This part leads surface water, 30 litres a minute, from a skimmer's mouth to its basket, and carries a self-levelling flap. Measure x outward from the hull's axis, z from its base.

The flap's spine is 3 mm thick and 136 long, at x 127.5, z 54. The blade is 35 long, 131 wide and 1.6 thick, with a 2 mm foam pad beneath it, 120 wide, from 5 to 27 mm behind the spine. It must swing freely from level to 77°, and lie level on land. The outer shell holds the spine down.

The bowl's rim has a gap 137.4 wide with its floor at z 48.7. Two posts at radius 110, ±20°, end in 6.4 mm seats at z 39, with 7.3 mm of a 2.9 mm thread-forming screw standing out. The basket's housing, of radius 92 up to z 78 and flaring to 115 at 92, has a window 130 wide from z 51 up. Stay below z 95 and under the shell, whose inside passes radius 133 at 87 and 147 at 72. The hull's foam float lies under the floor, up to z 48.7, with 13 mm holes over the two posts; its channel for the cheeks is 138 wide at that height.

Loads are only water, flap and a share of the float's lift, which is under 18 N in all. Pool chemicals, 30,000 a year.

The chute is a moulded ASA channel: a 2 mm floor with its top at z 51, level with the housing's window, between two cheeks, 2.4 mm thick at the floor and 132 mm apart there.

Each cheek has a notch, open at the top, for one end of the flap's spine. The spine has 0.25 mm of play to each side and drops in from above, so no hinge pin is needed. Just outside the spine, the floor steps up to a sill at z 55.5. That is the height of the spine's top, so the inflow passes over it.

Two small pegs at x 96.5 end at z 53.2, the blade's underside when it is level. The foam pad then hangs 0.2 mm clear of the floor and is not crushed on land.

Under the floor, two bosses reach down to the posts at z 39. Their pilots run up into the floor and leave 1.6 mm of it closed. The cheeks' tops follow the shell above.

The model, in CadQuery:

```python
"""Chute. Leads the water from the mouth into the basket, and carries the flap's bearings"""

import math
import cadquery as cq

HULL_R = 150
DRAFT = 1
RIB_DRAFT = 0.6
ROOT = 1
PILOT_D = 2.3
BOSS_D = 6.2
HULL_WALL = 2.5
SEAM_Z = 62
CREST_Z = 100
RING_SKIN = [(HULL_R, SEAM_Z), (HULL_R - 0.15, 73, 12), (135, 89, 70), (121, CREST_Z)]
FLOAT_TOP = 93.5
FLOAT_PLAY = 0.3
LEDGE_IN = 113.2
LEDGE_Z = 99.3
MIDDLE_WALL = 2
SEAT_R, SEAT_Z, MIDDLE_FOOT = 81, 45.2, 25
CUP_SKIN = [(LEDGE_IN, LEDGE_Z), (LEDGE_IN - 0.1, 93.2, 1), (90.6, 79.7, 2.5), (90, SEAT_Z, 1), (SEAT_R, SEAT_Z, 2.5), (SEAT_R - 0.3, MIDDLE_FOOT)]
CHUTE_HALF, CHEEK_T, CHUTE_T, CHUTE_FLOOR, SILL_Z, APRON_R = 66, 2.4, 2, 51, 55.5, 149
CHUTE_POST_R, CHUTE_POSTS, CHUTE_SEAT = 110, (-20, 20), 39
PIVOT_X, PIVOT_Z, PIVOT_D, PIVOT_PLAY = 127.5, 54, 3, 0.25
FLAP_L = 35
FLAP_T = 1.6


def polar(r, angle, z=0):
    return (r * math.cos(math.radians(angle)), r * math.sin(math.radians(angle)), z)


def lean(height, angle=DRAFT):
    return abs(height) * math.tan(math.radians(angle))


def profile(*points):
    """A half section through (radius, height) points; a third number rounds that corner."""
    outline = cq.Wire.makePolygon([cq.Vector(p[0], 0, p[1]) for p in points], close=True)
    face = cq.Face.makeFromWires(outline)
    for r, z, *corner in points:
        if corner:
            place = cq.Vector(r, 0, z)
            nearest = min(face.Vertices(), key=lambda v: (v.Center() - place).Length)
            face = face.fillet2D(corner[0], [nearest])
    return cq.Workplane("XZ").newObject([face.outerWire()]).toPending()


def turned(*points):
    return profile(*points).revolve(360, (0, 0, 0), (0, 1, 0))


def inset(skin, wall):
    """The line that runs one wall to the left of a skin."""
    points = [cq.Vector(p[0], p[1]) for p in skin]
    normals = [cq.Vector(a.y - b.y, b.x - a.x).normalized() for a, b in zip(points, points[1:])]
    square = lambda p, n: (p.x + wall / n.x, p.y) if abs(n.x) > abs(n.y) else (p.x, p.y + wall / n.y)
    line = [square(points[0], normals[0])]
    for point, given, a, b in zip(points[1:], skin[1:], normals, normals[1:]):
        moved = point + (a + b) * (wall / (1 + a.dot(b)))
        line.append((moved.x, moved.y, *[max(corner - math.copysign(wall, a.cross(b).z), 0.5) for corner in given[2:]]))
    return [*line, square(points[-1], normals[-1])]


def crossing(a, b, z):
    """Where the line through a and b reaches the height z."""
    return (a[0] + (b[0] - a[0]) * (z - a[1]) / (b[1] - a[1]), z)


def post(d, foot, tip, draft=DRAFT):
    """A round boss or core pin between two heights: d across at its tip, wider at its foot."""
    cone = cq.Solid.makeCone(d / 2 + lean(tip - foot, draft), d / 2, abs(tip - foot), cq.Vector(0, 0, foot), cq.Vector(0, 0, tip - foot))
    return cq.Workplane(obj=cone)


def pilot(mouth, end, d=PILOT_D):
    """The core pin of a thread-forming screw's hole, with a lead-in at its mouth."""
    way, taper = math.copysign(1, end - mouth), lean(end - mouth, RIB_DRAFT) / 2
    return turned((0, mouth), (d / 2 + 0.4, mouth), (d / 2 + taper, mouth + 0.5 * way), (d / 2 - taper, end), (0, end))


def rib(length, width, foot, tip, draft=RIB_DRAFT):
    """A rib along x between two heights, with these sizes at its tip."""
    grow = 2 * lean(tip - foot, draft)
    return cq.Workplane("XY").workplane(offset=foot).rect(length + grow, width + grow).extrude(tip - foot, taper=draft)


def gap(half, floor, top=CREST_Z + 1, draft=RIB_DRAFT):
    """A channel from the axis out through the bow, that wide to each side at its floor."""
    return rib(HULL_R, 2 * half, top, floor, draft).translate((HULL_R / 2 + 5, 0, 0))


def chamber_roof():
    """The line just under the outer shell and the basket's housing, from the rim inward."""
    ring, cup = inset(RING_SKIN, HULL_WALL + FLOAT_PLAY), inset(CUP_SKIN, MIDDLE_WALL + FLOAT_PLAY)
    return [(ring[1][0] - 0.2, *ring[1][1:]), ring[2], (*crossing(ring[2], ring[3], FLOAT_TOP), 3), (*crossing(cup[2], cup[1], FLOAT_TOP), 3), (cup[2][0] + 0.3, cup[2][1] - 0.1, 3)]


def chute_floor():
    """(x, z) along the chute's floor, and up the step before the flap onto the sill."""
    step = PIVOT_X + PIVOT_D / 2 + 0.5
    return [(0, CHUTE_FLOOR), (step, CHUTE_FLOOR), (step + 0.2, SILL_Z), (HULL_R, SILL_Z)]


floor, roof = chute_floor(), chamber_roof()
under, wide, bearing = inset(floor, -CHUTE_T), CHUTE_HALF + CHEEK_T, PIVOT_D / 2 + PIVOT_PLAY
foot, nose = under[0][1], under[2]

# Cheeks, with a notch for each end of the flap's spine
part = (
    cq.Workplane("XZ")
    .polyline([under[0], under[1], nose, (nose[0] - 0.1, PIVOT_Z + 3), (PIVOT_X + bearing + 0.5, PIVOT_Z + 3), (PIVOT_X + bearing, PIVOT_Z), (PIVOT_X - bearing, PIVOT_Z),
               (PIVOT_X - bearing - lean(CREST_Z - PIVOT_Z), CREST_Z), (0, CREST_Z)])
    .close()
    .extrude(wide + 1, both=True)
)
notch = cq.Workplane("XZ").moveTo(PIVOT_X, PIVOT_Z + PIVOT_PLAY).circle(bearing + 0.05).extrude(wide + 2, both=True)
part = part.cut(notch).cut(gap(CHUTE_HALF, CHUTE_FLOOR))

# Floor and sill
part = part.union(cq.Workplane("XZ").polyline([*under, *floor[::-1]]).close().extrude(wide + 1, both=True))

# Inside corners: along the cheeks, at the foot of the step, and under the sill
corners = [(PIVOT_X / 2, side * CHUTE_HALF, CHUTE_FLOOR) for side in (-1, 1)] + [(x, 0, z) for x, z in (floor[1], nose)]
edges = [part.edges(cq.selectors.NearestToPointSelector(corner)).val() for corner in corners]
part = part.newObject(edges).fillet(ROOT)
part = part.intersect(gap(wide - lean(CREST_Z - foot, RIB_DRAFT), CREST_Z, foot))
part = part.intersect(turned((roof[-1][0] - lean(roof[-1][1] - foot), foot), (APRON_R, foot), (APRON_R, SEAM_Z), *roof))

# Rests of the open flap, and screw bosses
for side in (-1, 1):
    part = part.union(post(2.4, CHUTE_FLOOR, PIVOT_Z - FLAP_T / 2).translate((PIVOT_X - FLAP_L + 4, side * (CHUTE_HALF + 30) / 2, 0)))
for angle in CHUTE_POSTS:
    place = polar(CHUTE_POST_R, angle)
    part = part.union(post(BOSS_D, foot, CHUTE_SEAT).translate(place))
    part = part.cut(pilot(CHUTE_SEAT, foot + 0.4).translate(place))

result = part
```
